- Function: clamp the inner rings of a spindle's rear bearings, and offer a place to correct the balance with M3 x 4 screws.
- Datum: the bearing's rear face, z = 0.
- Shaft: 25 mm, thread M25 x 1 from z = 2 to 11.
- Drawbar: already in the shaft when this part goes on. Its 24 mm flange, from z = 18.5 to 21.5, must pass through this part.
- Bearing: inner ring 32.3 mm outside; the outer ring starts at 32.7 mm and stands still.
- Housing: its rear face is at z = 4, round a 47 mm bore, and reaches well beyond this part. Tools reach in from above and, over that face, from the side.
- Sensors: from z = 12.5 upwards, reaching in to a radius of 12.5 mm. Their nuts: from z = 11 upwards, beyond a radius of 20 mm.
- Must not loosen when the shaft brakes from 24,000 rpm.
- Batch total: 1,500 a year.

The nut may touch only the inner ring. A 31 mm boss, 1 mm high, does that and keeps the 38 mm body clear of the fixed outer ring. The body ends at 10.5 mm, below the sensors, with 8.5 mm of thread engaged.

The standard bore of an M25 x 1 nut thread, 23.92 mm, is 0.08 mm too small to pass the drawbar's 24 mm flange. So the nut is bored to 24.3 mm before the thread is cut, which clears the flange by 0.15 mm all round. That leaves about 65% of the thread's height, which is ample over 8.5 mm.

Locking uses an M4 cross hole, right through at z = 7. Its lower edge is 1 mm above the housing face, so a key reaches both screws from the side. Two opposite screws keep the balance, and the 38 mm body hides screws 6 mm long. Their tips should be brass, to spare the shaft's thread.

The rear face has four 3.2 mm holes for a pin spanner and eight M3 threads, all on a 16 mm radius. Balance is trimmed by moving screws between the threads. These screws have nothing to tighten against, so they are set in low-strength thread locker, on threads wiped free of oil. It must cure before the spindle runs at speed, and a key can still break it loose when a screw has to move.

It is turned from 42CrMo4, drilled and blackened. Thread and boss face are cut in one holding, because a crooked face would bend the shaft.

CAD program (OpenSCAD, mm):

```openscad
// Rear nut. Two opposite brass-tipped screws lock it against braking; it is the second plane for trimming the balance.

$fn = 96;

EDGE = 0.5;
BORE_EDGE = 0.3;
REAR_BORE = 25;
THREAD_BORE = 24.3;  // passes the drawbar's 24 mm flange; the M25 x 1 thread is cut in it
RING_D = 31;
REAR_NUT_D = 38;
REAR_NUT_L = 10.5;
NUT_BOSS = 1;
PIN_D = 3.2;
PIN_DEPTH = 4;
REAR_PIN_R = 16;
LOCK_D = 4;
LOCK_AT = 7;
TRIM_D = 3;
TRIM_PITCH = 0.5;
TRIM_TAP = 5;
clear = REAR_BORE + 0.4;
eps = 0.01;

module circle_of(r, count, start) {
    for (i = [0 : count - 1])
        rotate([0, 0, start + 360 * i / count])
            translate([r, 0, 0])
                children();
}

// Hole down from the face at z.
module hole(d, z, depth) {
    translate([0, 0, z - depth])
        cylinder(d = d, h = depth + eps);
}

// Blind thread, drilled three pitches deeper.
module tapped(size, pitch, z, depth) {
    hole(size, z, depth);
    hole(size - pitch, z, depth + 3 * pitch);
}

module body() {
    rotate_extrude()
        polygon([
            [clear / 2, 0],
            [RING_D / 2, 0],
            [RING_D / 2, NUT_BOSS],
            [REAR_NUT_D / 2 - EDGE, NUT_BOSS],
            [REAR_NUT_D / 2, NUT_BOSS + EDGE],
            [REAR_NUT_D / 2, REAR_NUT_L - EDGE],
            [REAR_NUT_D / 2 - EDGE, REAR_NUT_L],
            [REAR_BORE / 2 + BORE_EDGE, REAR_NUT_L],
            [THREAD_BORE / 2, REAR_NUT_L - BORE_EDGE - (REAR_BORE - THREAD_BORE) / 2],
            [THREAD_BORE / 2, NUT_BOSS],
            [clear / 2, NUT_BOSS]
        ]);
}

difference() {
    body();
    circle_of(REAR_PIN_R, 4, 45)
        hole(PIN_D, REAR_NUT_L, PIN_DEPTH);
    // The balancing screws are set in low-strength thread locker, as they have nothing to tighten against.
    circle_of(REAR_PIN_R, 8, 22.5)
        tapped(TRIM_D, TRIM_PITCH, REAR_NUT_L, TRIM_TAP);
    translate([0, 0, LOCK_AT])
        rotate([90, 0, 0])
            cylinder(d = LOCK_D, h = 2 * REAR_NUT_D, center = true);
}
```
